- Joins motor, reduction gear and pedestal at the shoulder of a robot arm, and closes the gear's grease space.
- Datum: the pedestal's seat, z up, on the shoulder axis.
- Pedestal: seat Ø149 with a Ø120 bore, eight M5 threads on Ø134 from 22.5°, and a 5 mm dowel at radius 67, 0°, standing 5 mm proud.
- Gear, from above: body Ø110, mounting face at z 9, twelve M4 × 25 screws on Ø102 from 15° through its 18 mm ring, O-ring 88 × 1.5.
- Motor, from below: pilot Ø50 × 3, four M5 × 14 screws on Ø70 from 45° through its 7 mm flange, O-ring 54 × 1.5, and a seal on its shaft. Its face lies 12 mm below the gear's.
- A 6 mm gauge key must find the joint's zero from the rim, at 90°.
- Loads: 137 N m about the axis, 220 N m tilting.
- Needed: 1,200 a year.

Everything here is round and must share one axis, so this is a turned disc of 6061.

The gear sits 2 mm deep in a Ø110 register. The motor centres in a Ø50 bore, and its face is set 3 mm up inside the spigot, which gives the 12 mm between the two faces. In that thickness the motor's M5 holes stay blind and end 1.4 mm short of the gear side. Grease therefore cannot creep down the screws, and an O-ring in each face and the motor's shaft seal do the rest.

The spigot is turned to Ø119.88 for the Ø120 bore. The dowel hole lets the disc go on one way only, which keeps the 6 mm zero slot in its place.

At 137 N m each of the eight pedestal screws sees 137 / 0.067 / 8 = 256 N, which friction between disc and seat carries easily: 6 kN of preload a screw gives 0.15 × 6,000 = 900 N. The tilt of 220 N m pulls the worst screw with 2 × 220 / (8 × 0.067) = 821 N, far below that preload.

CAD program (CadQuery, mm):

```python
"""J1 flange."""

import math
import cadquery as cq

PITCH = {3: 0.5, 4: 0.7, 5: 0.8, 6: 1, 10: 1.5}
TAP_DRILL = {3: 2.5, 4: 3.3, 5: 4.2, 6: 5, 10: 8.5}
CLEAR = {3: 3.4, 4: 4.5, 5: 5.5, 6: 6.6, 8: 9}
MOTOR_THREAD = 8.2
DRILL_POINT = 140
LEAD_IN = 0.5
O_CORD, O_WIDTH, O_DEPTH = 1.5, 2.1, 1.15  # face grooves for 1.5 mm O-rings
ZERO_SLOT, ZERO_DEPTH, ZERO_SLOT_LENGTH = 6, 2, 40  # a gauge key enters the slots of two links only at the joint's zero


def ring(count, radius, start=0):
    """Places evenly spaced on a circle."""
    return [polar(radius, start + 360 * k / count) for k in range(count)]


def polar(radius, angle):
    return radius * math.cos(math.radians(angle)), radius * math.sin(math.radians(angle))


def lean(height, angle):
    return height * math.tan(math.radians(angle))


COLUMN_R = 74.5
FLANGE_THICK = 11
FLANGE_SPIGOT_D, FLANGE_SPIGOT_BORE, FLANGE_SPIGOT, FLANGE_PLAY = 120, 108, 6, 0.12
FLANGE_MOTOR_FACE = -3  # leaves metal between the motor's threads and the grease
FLANGE_CIRCLE, FLANGE_SINK_D, FLANGE_SINK = 67, 9.5, 5.5
FLANGE_SCREWS = ring(8, FLANGE_CIRCLE, 22.5)
FLANGE_DOWEL_AT, FLANGE_DOWEL, FLANGE_DOWEL_SUNK = (FLANGE_CIRCLE, 0), (5, 12), 7  # the flange goes on one way only
GEAR_25 = dict(d=110, pilot=2, fixed=ring(12, 51, 15), seal_in=88)
FRAME_60 = dict(pilot_d=50, holes=ring(4, 35, 45), seal=54)


def drill_depth(size, thread):
    """Depth of the tap drill's full diameter under a blind thread."""
    return thread + 2 * PITCH[size]


def turned(profile):
    """Revolves a closed list of (radius, z) about z."""
    return cq.Workplane("XZ").polyline(profile).close().revolve(360, (0, 0), (0, 1))


def blind_hole(d, depth, core, core_depth):
    """The cutter of a blind hole going up from z = 0, with its smaller drill and the drill's point."""
    point = core_depth + lean(core / 2, 90 - DRILL_POINT / 2)
    return turned([(0, 0), (d / 2, 0), (d / 2, depth), (core / 2, depth), (core / 2, core_depth), (0, point)])


def seal_groove(body, seal_d, face, way):
    """The groove for an O-ring of that bore."""
    return (
        body.copyWorkplane(cq.Workplane("XY", origin=(0, 0, face)))
        .circle((seal_d + O_CORD + O_WIDTH) / 2)
        .circle((seal_d + O_CORD - O_WIDTH) / 2)
        .cutBlind(way * O_DEPTH)
    )


rim, spigot, seat, c = COLUMN_R, (FLANGE_SPIGOT_D - FLANGE_PLAY) / 2, FLANGE_THICK - GEAR_25["pilot"], LEAD_IN
motor_r, gear_r = FRAME_60["pilot_d"] / 2, GEAR_25["d"] / 2

body = turned([
    (motor_r + c, FLANGE_MOTOR_FACE),
    (motor_r, FLANGE_MOTOR_FACE + c),
    (motor_r, seat),
    (gear_r, seat),
    (gear_r, FLANGE_THICK - c),
    (gear_r + c, FLANGE_THICK),
    (rim - c, FLANGE_THICK),
    (rim, FLANGE_THICK - c),
    (rim, c),
    (rim - c, 0),
    (spigot, 0),
    (spigot, c - FLANGE_SPIGOT),
    (spigot - c, -FLANGE_SPIGOT),
    (FLANGE_SPIGOT_BORE / 2, -FLANGE_SPIGOT),
    (FLANGE_SPIGOT_BORE / 2, FLANGE_MOTOR_FACE),
])
body = seal_groove(body, GEAR_25["seal_in"], seat, -1)
body = seal_groove(body, FRAME_60["seal"], FLANGE_MOTOR_FACE, 1)

# Blind threads for the motor
thread = blind_hole(5, MOTOR_THREAD, TAP_DRILL[5], drill_depth(5, MOTOR_THREAD))
for x, y in FRAME_60["holes"]:
    body = body.cut(thread.translate((x, y, FLANGE_MOTOR_FACE)))

# Blind reamed hole for the dowel
dowel_depth = FLANGE_DOWEL[1] - FLANGE_DOWEL_SUNK + 1
dowel = blind_hole(FLANGE_DOWEL[0], dowel_depth, FLANGE_DOWEL[0] - 0.2, dowel_depth + 1)
body = body.cut(dowel.translate((*FLANGE_DOWEL_AT, 0)))

# Screw holes and the gauge key's slot, from the top
result = (
    body.copyWorkplane(cq.Workplane("XY", origin=(0, 0, FLANGE_THICK)))
    .pushPoints(GEAR_25["fixed"])
    .hole(4)
    .pushPoints(FLANGE_SCREWS)
    .cboreHole(CLEAR[5], FLANGE_SINK_D, FLANGE_SINK)
    .pushPoints([(0, gear_r - 1 + ZERO_SLOT_LENGTH / 2)])
    .slot2D(ZERO_SLOT_LENGTH + ZERO_SLOT, ZERO_SLOT, 90)
    .cutBlind(-ZERO_DEPTH)
)
```
